A hollow gantry beam needs its left end closed, and the same part has to stop the carriage if it overruns. Datum: the beam's end, at the middle of its web's front face; y points back, z up.

- The beam's end spans y = -20 to 90, z = ±67 mm. It has M4 threads at y = 4, z = ±56 and at y = 85, z = ±62.
- A front cover, its back at y = -38, and a rear cover at y = 90 both run 10 mm past the beam's end. The front one is held here by M4 screws, 5 mm out from the beam's end, at z = ±43.
- A rubber buffer with an M5 stud, 8 mm long, faces the carriage at y = -28.5, z = 22.
- The carriage, 14 kg at 0.5 m/s, squeezes the buffer by about 8 mm.
- 120 a year.

Stopping 14 kg from 0.5 m/s takes 1.75 J. Over 8 mm, with the force rising evenly, the buffer peaks near 440 N. It pushes outward 32.5 mm in front of the nearest screws, so the plate bends there with 14,300 N mm. At 10 mm thick, and with only half of the 118 mm that the counterbores leave working, that is about 15 MPa.

The same 10 mm brings the plate flush with both covers and gives the M4 cover threads in its front edge 3 mm of metal on each side. A thinner plate would have lost that.

I mill it from 6061, 128 x 134 mm, so that it fills the space from the front cover to the rear one. Four M4 heads are sunk 4.5 mm, which leaves the outside flat. The buffer's stud screws into an M5 thread right through the plate. The edge threads are drilled in a jig, since they lie across the main face.

The model, in build123d:

```python
"""Left end plate."""

import math
from build123d import *

LEFT = (-1, 0, 0)
RIGHT = (1, 0, 0)
FRONT = (0, -1, 0)
BACK = (0, 1, 0)
CUT = Mode.SUBTRACT
G1_8, G1_4, G1_2, G2_5 = 9.73, 13.16, 20.96, 75.18  # ISO 228 pipe threads
PITCH = {3: 0.5, 4: 0.7, 5: 0.8, 6: 1, 8: 1.25, 10: 1.5, 16: 2, G1_8: 0.907, G1_4: 1.337, G1_2: 1.814, G2_5: 2.309}
TAP_DRILL = {3: 2.5, 4: 3.3, 5: 4.2, 6: 5, 8: 6.8, 10: 8.5, 16: 14, G1_8: 8.8, G1_2: 19}
CLEAR = {3: 3.4, 4: 4.5, 5: 5.5, 6: 6.6}
COUNTERBORE = {3: 6, 4: 8, 5: 10, 6: 11}


def grid(us, vs):
    return [(u, v) for u in us for v in vs]


def both(u, middle=0):
    return middle - u, middle + u


def facing(point, way, across=None):
    """A place whose z looks the given way."""
    return Location(Plane(origin=point, z_dir=way, x_dir=across or (BACK if abs(way[0]) == 1 else RIGHT)))


def on(way, level, spots):
    """Places on the face that looks that way from that level; a spot gives the two other coordinates, in the order x, y, z."""
    k = [abs(v) for v in way].index(1)
    return [facing((*spot[:k], level, *spot[k:]), way) for spot in spots]


TOP_SHEET = 2
BRIDGE_Y = 415
BRIDGE_HALF = 392
BEAM_H = 134
END_PLATE = 10
CLAMP_EARS = both(21)
WEB_Y = 400
WEB = 8
BEAM_BACK = 90
COVER_Y = -40
BEAM_END_BOLTS = grid([WEB / 2], both(56)) + grid([BEAM_BACK - 5], both(62))
BEAM_COVER_SCREWS = grid(both(BRIDGE_HALF - END_PLATE / 2), both(43))
X_BUFFER_AT = (-28.5, 22)
SLIDER_T = 12
UPPER_CLAMP_Z = 46


def block(xs, ys, zs, mode=Mode.ADD):
    """A box between two limits on each axis."""
    with Locations(tuple((a + b) / 2 for a, b in (xs, ys, zs))):
        Box(*(abs(b - a) for a, b in (xs, ys, zs)), mode=mode)


def boss(d, low, high, places=(Location(),), mode=Mode.ADD):
    """A cylinder along the z of each place."""
    with Locations(*[place * Pos(0, 0, (low + high) / 2) for place in places]):
        Cylinder(d / 2, abs(high - low), mode=mode)


def holes(places, d, depth):
    boss(d, -depth, 0, places, CUT)


def tapped(places, size, screw_in):
    """Blind tapped holes for a screw that goes in so far: two pitches more of thread, and two more of core hole."""
    holes(places, size, screw_in + 2 * PITCH[size])
    holes(places, TAP_DRILL[size], screw_in + 4 * PITCH[size])


def counterbored(places, size, through, sunk):
    holes(places, CLEAR[size], through)
    holes(places, COUNTERBORE[size], sunk)


def outline(corners):
    """A face through corners (u, v), or (u, v, radius) where they are rounded."""
    spots, edges = [], []
    for before, here, after in zip(corners[-1:] + corners[:-1], corners, corners[1:] + corners[:1]):
        p, radius = Vector(*here[:2]), here[2] if len(here) > 2 else 0
        a, b = (Vector(*before[:2]) - p).normalized(), (Vector(*after[:2]) - p).normalized()
        half = math.radians(a.get_angle(b)) / 2
        spots.append((p + a * (radius / math.tan(half)), p + (a + b).normalized() * (radius / math.sin(half) - radius), p + b * (radius / math.tan(half))) if radius else (p,))
    for here, after in zip(spots, spots[1:] + spots[:1]):
        if len(here) > 1:
            edges.append(Edge.make_three_point_arc(*here))
        if (after[0] - here[-1]).length > 1e-6:
            edges.append(Edge.make_line(here[-1], after[0]))
    return Face(Wire(edges))


def prism(axis, corners, limits, mode=Mode.ADD, spots=((0, 0),)):
    """An outline extruded along "x", "y" or "z" between two limits; its corners give the two other coordinates, in the order x, y, z."""
    plane = {"x": Plane.YZ.offset(min(limits)), "y": Plane.XZ.offset(-max(limits)), "z": Plane.XY.offset(min(limits))}[axis]
    with BuildSketch(plane) as sketch:
        with Locations(*spots):
            add(outline(corners))
    extrude(sketch.sketch, amount=abs(limits[1] - limits[0]), dir=plane.z_dir, mode=mode)


CABLE_WAY, CABLE_WAY_Y = 7.5, (14, 64)
side = -1

way = RIGHT if side > 0 else LEFT
with BuildPart() as part:
    block((0, side * END_PLATE), (COVER_Y + TOP_SHEET, BEAM_BACK), both(BEAM_H / 2))
    counterbored(on(way, side * END_PLATE, BEAM_END_BOLTS), 4, END_PLATE, 4.5)
    holes(on(way, side * END_PLATE, [X_BUFFER_AT]), 5, END_PLATE)
    tapped(on(FRONT, COVER_Y + TOP_SHEET, [(side * END_PLATE / 2, z) for _, z in BEAM_COVER_SCREWS[:2]]), 4, 6)
    if side > 0:
        prism("x", [(CABLE_WAY_Y[0], -BEAM_H / 2), (CABLE_WAY_Y[1], -BEAM_H / 2), (CABLE_WAY_Y[1], -25, 6), (CABLE_WAY_Y[0], -25, 6)], (0, CABLE_WAY), CUT)  # on the right end plate only: the cables' way into the beam
        holes(on(way, END_PLATE, [(WEB + SLIDER_T / 2, 0)]), CLEAR[4], END_PLATE)
        holes(on(way, END_PLATE, [(BRIDGE_Y - WEB_Y + y, UPPER_CLAMP_Z) for y in CLAMP_EARS]), 5, END_PLATE)

result = part.part
```
